- Job: the moving bumper round the front of a 12 kg robotic mower. It slides 6 mm back when struck, and must also skew when one corner is struck.
- Datum: ground under the drive axle's middle, nose −y, z up, mm.
- It hangs on five chassis posts, 8 mm thick, at (±106,−298), (±106,−150), (0,−386). They hold it between z104.4 and 107.3, on 20 mm washers.
- Two springs, 8 mm thick and 30 long, push it forward from seats at (±54,−356,106), 9 mm wide, which reach down from the chassis floor to z100.
- It carries two magnets, 10×3, tops at (±24,−368,114), in chassis pockets 20 wide.
- Keep clear of: the chassis floor at z110, and its step down to z58 at y−127.5; the casters, which swing 57 mm about (±100,−374) up to z82, and their ribbed towers above, up to 40 mm across; the nose trim at z109; the blade shield, 214 mm round at (0,−240), up to z87; the wheels, 105 mm radius about the axle at z105.
- A driver must reach shell screws at (±150,−300) from below.
- Impact 0.8 J, outdoors.
- 100,000 a year.

The piece is a guided slide as much as a cover. I mould it in ASA with 2.5 mm walls, parted at its lower edge.

Its top is a flat flange at z104.5 to 107, with 0.4 mm of play between posts and washers. Slots 14.4 mm long over the 8 mm posts give the travel. The front pair is 9.2 mm wide and guides. The rear pair and the nose slot are 13.2 mm wide, so that a blow on one corner can turn the skirt about the front posts. The guide slots allow 1.2°, which shifts the skirt up to 1.9 mm sideways at the 9 mm spring seats. The spring slots are therefore 13 mm wide and pass the seats with 2 mm a side. Slots of 10 mm would leave under 0.6 mm: the skirt would turn only 0.9°, and the seats would take the side thrust.

Four arms carry the side slots, and a tongue behind the nose carries the fifth, which keeps the springs level on their seats. Ribs 9 mm deep pass each slot on either side, clear of the washer, because a flat 2.5 mm arm would bend.

Two tubes lift the magnets above the flange into their pockets. The skirt ends at y−123.5, 13 mm short of the wheel when pushed back. Two 11 mm holes let the driver through.

CAD program (CadQuery, mm):

```python
"""Skirt."""

import math

import cadquery as cq

THIN = 2.5
BOSS = 8
SIDES = (1, -1)  # left, right
SHELL_MOUNTS = [(150, -300, 190), (150, -175, 220), (88, 130, 228)]
MAGNET_H = 3
MAGNET_SEAT = 10.15
SKIRT_EDGE = [(0, -471), (72, -470), (139, -459), (179, -412), (192, -340), (198, -236), (204, -150), (207, -100)]
SKIRT_TOP = [(0, -429), (60, -429), (117, -420), (160, -391), (177, -340), (183, -236), (189, -150), (207, -100)]
SKIRT_Z = (61, 70, 107)
SKIRT_INSIDE = [(108, -402), (144, -374), (160, -325), (172, -140), (172, -100)]
SKIRT_GUIDES, SKIRT_PLAY = [(106, -298), (106, -150)], (0.6, 2.6)  # side play of the front and the rear guides
TONGUE_GUIDE = (0, -386)  # holds the skirt's nose up, and its springs on their seats; it has the rear guides' play
GUIDE_RIB = 15  # a rib passes each guide's slot and washer on either side
BUMP, BUMP_SPRING_X, BUMP_SPRING_Y, BUMP_MAGNET = 6, 54, (-386, -356), (24, -368, 114)


def both(places):
    """Places on the left side, then their mirror images."""
    return [(side * x, *rest) for side in SIDES for x, *rest in places]


def lean(height, draft):
    return abs(height) * math.tan(math.radians(draft))


def post(at, d, tip, root, draft):
    """An upright round of diameter d at the height tip, which widens by its draft toward the height root."""
    cone = cq.Solid.makeCone(
        d / 2,
        d / 2 + lean(root - tip, draft),
        abs(root - tip),
        cq.Vector(at[0], at[1], tip),
        cq.Vector(0, 0, 1 if root > tip else -1),
    )
    return cq.Workplane(obj=cone)


def hole(at, d, start, end):
    return cq.Workplane("XY", origin=(at[0], at[1], start)).circle(d / 2).extrude(end - start)


def pad(at, w, l, root, tip, draft):
    """An upright block, w by l at the height root, which narrows by its draft toward the height tip."""
    plane = cq.Plane(origin=(at[0], at[1], root), xDir=(1, 0, 0), normal=(0, 0, 1 if tip > root else -1))
    return cq.Workplane(plane).rect(w, l).extrude(abs(tip - root), taper=draft)


def blend(points, steps=2):
    """Points on the smooth curve that the given ones steer, from the first to the last."""
    p = [cq.Vector(*point) for point in points]
    p = [p[0] * 2 - p[1], *p, p[-1] * 2 - p[-2]]
    weights = [((1 - t) ** 3, 3 * t**3 - 6 * t**2 + 4, -3 * t**3 + 3 * t**2 + 3 * t + 1, t**3) for t in (k / steps for k in range(steps))]
    return [sum((q * (w / 6) for q, w in zip(p[i : i + 4], ws)), cq.Vector()) for i in range(len(p) - 3) for ws in weights] + [p[-2]]


def whole(half):
    return [(-x, *rest) for x, *rest in half[:0:-1]] + list(half)


def curve(points):
    return cq.Edge.makeSpline(points, parameters=list(range(len(points))))


def skin(rows, back, depth=0.0):
    """A solid lofted through symmetric level sections and closed toward back. With depth, its surface lies so far inside."""
    grid, back, wires = [blend(whole(row)) for row in rows], cq.Vector(*back), []
    for i, row in enumerate(grid):
        before, after = grid[max(i - 1, 0)], grid[min(i + 1, len(grid) - 1)]
        normals = [(row[min(j + 1, len(row) - 1)] - row[max(j - 1, 0)]).cross(after[j] - before[j]).normalized() for j in range(len(row))]
        normals = [cq.Vector(n.x, n.y, 0) for n in normals]
        inward = depth if normals[len(row) // 2].dot(back) > 0 else -depth
        points = [p + n * (inward / n.dot(n)) for p, n in zip(row, normals)]
        closing = cq.Wire.makePolygon([points[-1], points[-1] + back, points[0] + back, points[0]])
        wires.append(cq.Wire.assembleEdges([curve(points), *closing.Edges()]))
    return cq.Workplane(obj=cq.Solid.makeLoft(wires, True))


def level(plan, z, shift=0.0, narrow=0.0):
    return [(x * (1 - narrow / plan[-1][0]), y + shift, z) for x, y in plan]


SKIRT_POSTS = both(SKIRT_GUIDES) + [TONGUE_GUIDE]


def skirt_form(depth=0.0):
    low, edge, high = SKIRT_Z
    return skin([level(SKIRT_EDGE, low - depth, -0.6, -0.6), level(SKIRT_EDGE, edge - depth / 2), level(SKIRT_TOP, high + 1)], (0, 30 + depth, 0), depth)


def scoop(depth=0.0):
    """The hollow in the front of the skirt, or the same so much deeper."""
    plans = []
    for rise, grow in ((-depth, depth / 2), (12, 14 + depth)):
        corners = [(-52 - grow, -grow / 3), (52 + grow, -grow / 3), (80 + grow, 60), (-80 - grow, 60)]
        plan = cq.Sketch().polygon([*corners, corners[0]]).vertices("<Y").fillet(14)
        plans.append(plan.moved(cq.Location((0, 0, rise))))
    hollow = cq.Workplane("XY").placeSketch(*plans).loft(ruled=True)
    plane = cq.Plane(origin=(0, -461, 75.5), xDir=(1, 0, 0), normal=(0, -0.6, 0.8))
    return cq.Workplane(obj=hollow.val().moved(plane.location))


def make_skirt():
    low, _, high = SKIRT_Z
    under = high - THIN
    skirt = skirt_form().intersect(pad((0, -324), 440, 401, low, high, 1)).cut(scoop())
    room = cq.Workplane("XY", origin=(0, -480, low - 2)).box(440, 380, under - low + 2, centered=(True, False, False))
    skirt = skirt.cut(skirt_form(THIN).intersect(room).cut(scoop(THIN)))
    for side in SIDES:
        skirt = skirt.union(
            cq.Workplane("YZ", origin=(side * 26, 0, 0))
            .polyline([(-454, 80), (-427, 100), (-428, 105)])
            .close()
            .extrude(1.2, both=True)
        )

    # Its top is a flange with four guide arms and a guided tongue for the springs and magnets
    top = cq.Workplane("XY", origin=(0, 0, under - 1))
    arms = (
        top.pushPoints([(x + 30 * x / abs(x), y - BUMP / 2) for x, y in both(SKIRT_GUIDES)])
        .rect(100, 2 * GUIDE_RIB + 4)
        .extrude(5)
        .edges("|Z")
        .fillet(5)
    )
    tongue = cq.Workplane("XY", origin=(0, -380, under - 1)).rect(136, 56).extrude(5).edges("|Z").fillet(4)
    opening = (
        cq.Workplane("XY", origin=(0, 0, under - 1))
        .polyline([*SKIRT_INSIDE, *[(-x, y) for x, y in SKIRT_INSIDE[::-1]]])
        .close()
        .extrude(5)
    )
    skirt = skirt.cut(opening.cut(arms).cut(tongue))

    middle = skirt_form(THIN / 2)
    for x, y in both(SKIRT_GUIDES):
        for side in SIDES:
            rib = pad((x + 40 * x / abs(x), y - BUMP / 2 + side * GUIDE_RIB), 112, 2, under + 1, under - 9, 1)
            skirt = skirt.union(rib.intersect(middle))
    for side in SIDES:
        rib = pad((side * GUIDE_RIB, -398), 2, 88, under + 1, under - 9, 1)
        skirt = skirt.union(rib.intersect(middle).cut(scoop(THIN / 2)))

    for (x, y), play in zip(SKIRT_POSTS, SKIRT_PLAY * 2 + SKIRT_PLAY[1:]):
        skirt = skirt.cut(
            cq.Workplane("XY", origin=(x, y - BUMP / 2, under - 1))
            .rect(BOSS + 2 * play, BUMP + BOSS + 0.4)
            .extrude(5)
            .edges("|Z")
            .fillet(BOSS / 2)
        )
    for side in SIDES:
        seat = (side * BUMP_SPRING_X, BUMP_SPRING_Y[0], under - 1)
        finger = cq.Workplane("XY", origin=seat).box(5, 21, 5, centered=(True, False, False))
        skirt = skirt.cut(
            cq.Workplane("XY", origin=seat)
            .box(13, 40, 5, centered=(True, False, False))  # clears the chassis's spring seat when the skirt turns
            .cut(finger)
        )
    for at in both(SHELL_MOUNTS[:1]):
        skirt = skirt.cut(hole(at, 11, under - 1, high + 1))  # way to a screw of the shell

    # Two tubes lift the magnets into pockets of the tub, close under their sensors
    for at in both([BUMP_MAGNET]):
        skirt = skirt.union(post(at, 13.5, at[2], under + 1, 2))
    for at in both([BUMP_MAGNET]):
        skirt = skirt.cut(hole(at, MAGNET_SEAT, at[2] - MAGNET_H, at[2] + 1))
        skirt = skirt.cut(post(at, 9.5, at[2] - MAGNET_H - 2, high - 5, 2))
    return skirt


result = make_skirt()
```
